All supplies of a robot arm enter at the back of its cast foot, through one plate. Please lay out that plate; we make 1,000 arms a year.

The foot has a flat face with a window 200 mm wide and 76 mm high, and four M6 threads at 226 × 96, both on the plate's centre.

These go on the plate:
- a power connector with a 140 × 44 flange, a body of 108 × 34 behind it and M4 screws at 130 × 32;
- a data socket with an M25 thread, a 36 mm collar and a ring nut of the same size behind;
- an oil drain union, M20 × 1.5, with a 26 mm collar;
- an air elbow, M12, with 5 mm of thread and an 18 mm collar;
- an M8 earthing stud with 16 mm nuts.

Whatever sticks out behind must pass the window. People pull on plugs and may step on them. The air is oily.

Five fittings share a 200 × 76 mm window, so the layout comes first. The power connector is the largest and sits off centre, by 30 mm along the plate and 15 mm across it. The drain sits beside it, toward the other long edge, with 3 mm between collar and flange. The data socket takes the far end at mid-height; its nut reaches 98 mm from the centre, and the window ends at 100. Air and earth stand between them, one toward each long edge.

The plate is 250 × 116 mm, cut by laser from S235. Its thickness of 7.94 mm lets the fittings screw straight into it: M20 × 1.5 gets five turns, and the air elbow's 5 mm of M12 nearly three. Thinner sheet would need a loose nut behind each, out of reach once the plate is on. It also stays stiff when a plug is stepped on.

The threads are tapped in a jig after cutting. Only the data socket passes a plain hole, because it brings its own nut. That hole is 25.5 mm wide: an M25 thread measures up to 24.97 mm, and the laser's tolerance and the paint take more than the 0.03 mm that a 25 mm hole would leave. The edges are tumbled before painting. The plate's back, the threads and the earthing stud's seat are masked, because paint there would cut the stud off from the foot.

The model, in FreeCAD:

```python
"""Connector panel, from the middle of its back. On the foot +Y points down, so the drain lies below the power connector."""

import FreeCAD as App
import Part
from FreeCAD import Vector


def grid(length, width):
    return sorted({(i * length / 2, j * width / 2) for i in (-1, 1) for j in (-1, 1)})


CLEAR = {3: 3.4, 4: 4.5, 5: 5.5, 6: 6.6, 8: 9, 10: 11, 12: 13.5, 16: 17.5, 24: 26}
PANEL = (250, 116, 7.94)
PANEL_SCREWS = grid(226, 96)
POWER_SOCKET, POWER_CUTOUT, POWER_SCREWS = (-30, -15), (112, 36), grid(130, 32)  # heavy-duty connector, size 24 B
DATA_SOCKET, DATA_HOLE, AIR_INLET, EARTH_BOLT, DRAIN_OUTLET = 80, 25.5, (52, -27), (52, 27), (-75, 23)  # the data hole clears an M25 thread


def oblong(length, width, radius):
    """The outline of a rounded rectangle."""
    x, y = length / 2 - radius, width / 2 - radius
    centres = [(x, y), (-x, y), (-x, -y), (x, -y)]
    arcs = [Part.makeCircle(radius, Vector(cx, cy, 0), Vector(0, 0, 1), 90 * i, 90 * i + 90)
            for i, (cx, cy) in enumerate(centres)]
    edges = []
    for arc, following in zip(arcs, arcs[1:] + arcs[:1]):
        edges += [arc, Part.makeLine(arc.Vertexes[-1].Point, following.Vertexes[0].Point)]
    return Part.Face(Part.Wire(edges))


def plate(outline, thick, holes, windows=()):
    """holes: (d, points); windows: (point, length, width)."""
    sheet = outline.extrude(Vector(0, 0, thick))
    cutters = []
    for d, points in holes:
        for x, y in points:
            cutters.append(Part.makeCylinder(d / 2, thick, Vector(x, y, 0)))
    for point, length, width in windows:
        window = oblong(length, width, 3).extrude(Vector(0, 0, thick))
        cutters.append(window.translated(Vector(*point, 0)))
    return sheet.cut(cutters)


SOCKET_THREADS = [(POWER_SOCKET[0] + x, POWER_SOCKET[1] + y) for x, y in POWER_SCREWS]

holes = [(CLEAR[6], PANEL_SCREWS), (DATA_HOLE, [(DATA_SOCKET, 0)]), (20, [DRAIN_OUTLET]), (12, [AIR_INLET]), (8, [EARTH_BOLT]), (4, SOCKET_THREADS)]

result = plate(oblong(*PANEL[:2], 8), PANEL[2], holes, [(POWER_SOCKET, *POWER_CUTOUT)])
Part.show(result)
```
